Two actuators lift a mower's cutter deck, one on each side, and they never run at quite the same speed. This piece ties the left and right cranks together so that the deck stays level. On each side it meets an 8 mm plate whose inner face lies 314.8 mm from the machine's middle, and a 6 mm plate whose outer face lies at 395.2 mm; the holes in these plates will be cut to suit. Its axis runs parallel to the cranks' pivot, about 104 mm from it. If one actuator fails, 79 N m must pass from side to side, and the deck's hangers, on 190 mm arms, should then differ by less than 10 mm. One per machine, 300 a year.

This is a stiffness job. Taken as pure torsion over the 630 mm between the inner plates, a 20 mm steel bar twists 79,000 × 630 / (80,000 × 15,700) = 0.040 rad. On the 190 mm arms that is 7.5 mm, inside the limit. A 16 mm bar would twist 2.4 times as much and miss it. Shear stress is 50 MPa, so S235 is strong enough.

Because the bar lies off the pivot axis, it also bends when the cranks differ, and that makes the real joint stiffer still.

I use solid bright bar, sawn square to 790.4 mm. It needs no machining: the drawn surface slips through the holes of all four plates and lines them up for welding. Its ends finish flush with the outer plates, so nothing sticks out. The rod is powder coated together with the cranks.

The model, in OpenSCAD:

```openscad
// Cross rod.

$fn = 96;

PLATE = 6;
END_PLAY = 0.5;
FORK_PLAY = 0.4;  // lets an axle or a sleeve into its coated fork; the bolts draw the fork shut
RAIL_X = 360;
ROD_D = 20;
BOSS_L = 63;
CRANK_X = RAIL_X - 4;  // so that the hanger bolts pass the rails, on a side slope too
PIVOT_SLEEVE_L = BOSS_L + 2 + 2 * END_PLAY;
CRANK_GAP = PIVOT_SLEEVE_L + FORK_PLAY;
CRANK_OUT = CRANK_X + CRANK_GAP / 2 + PLATE;
ROD_L = 2 * CRANK_OUT;

cylinder(d = ROD_D, h = ROD_L, center = true);
```
